The travelling bridge of a quilting machine carries a warning bar above it, so that people see where it is. This part spans between two hollow legs at the ends of the bridge.

- The legs' inner faces are 2,800 mm apart, vertical and parallel. Each is 150 mm deep and 92 mm high.
- Measured from the legs' top edge, a moving bracket passes 8 mm above and moving cables 75 mm below.
- Measured forward from the legs' rear faces, a moving plate passes at 78 mm.
- People will grab or push it: 300 N at mid-span, in any direction.
- It travels with the bridge, so it should be light.
- The finish is baked after the joints are made.
- Yearly need: 200.

The gap between cables and bracket is 83 mm high, and the bar should fill it without touching either. A tube 60 mm high and 50 mm deep, with its top level with the legs, keeps 8 mm above and 15 mm below. Set 2 mm in from the legs' rear faces, it clears the moving plate by 26 mm.

These gaps keep the parts from touching, but they don't protect a hand. Whoever grips the bar while the machine runs can be crushed by the bracket, which passes 8 mm above it where a hand needs 100 mm. No bar in an 83 mm gap can give that room, so people must be kept away from it while the drives run. The designer of the machine's guards is asked for a fence all round, 2 m high and 1 m clear of everything that moves. Its gate stays locked until the drives have stopped, and they can't start while it is open. The start and reset buttons go outside the fence, where whoever presses them can see that nobody is within. An emergency stop goes beside them. The machine must not run before this fence stands. The bar itself needs no change for it.

A 2 mm wall is enough. Pushed sideways with 300 N at mid-span, the tube sees 32 MPa (210 N m over 6,650 mm³) and bows about 4 mm. A thicker wall would only be more weight to accelerate.

It is S235 tube, sawn square to 2,800 mm and welded to the legs' faces. That closes both ends, so a 5.5 mm hole in the underside lets hot air out during welding and baking. The powder coat is red.

The part in CadQuery (millimetres):

```python
"""Top rail, drawn about its centre: x runs from leg to leg, y to the rear and z up.

The origin lies midway between the legs, 30 below their top edge and 27 in front of their rear faces.
"""

import cadquery as cq

BASE_IN = 2720
INNER_X = BASE_IN / 2
UPRIGHT_W = 140
TOP_RAIL = (50, 60, 2)
TOP_LEG = (100, 150, 3)

half = INNER_X + UPRIGHT_W - TOP_LEG[0]
w, h, wall = TOP_RAIL
r = 1.6 * wall

bore = cq.Workplane("XY").box(2 * half, w - 2 * wall, h - 2 * wall).edges("|X").fillet(r - wall)
vent = cq.Workplane("XY", origin=(0, 0, -h / 2)).circle(5.5 / 2).extrude(h / 2)

result = (
    cq.Workplane("XY")
    .box(2 * half, w, h)
    .edges("|X")
    .fillet(r)
    .cut(bore)
    .cut(vent)
)
```
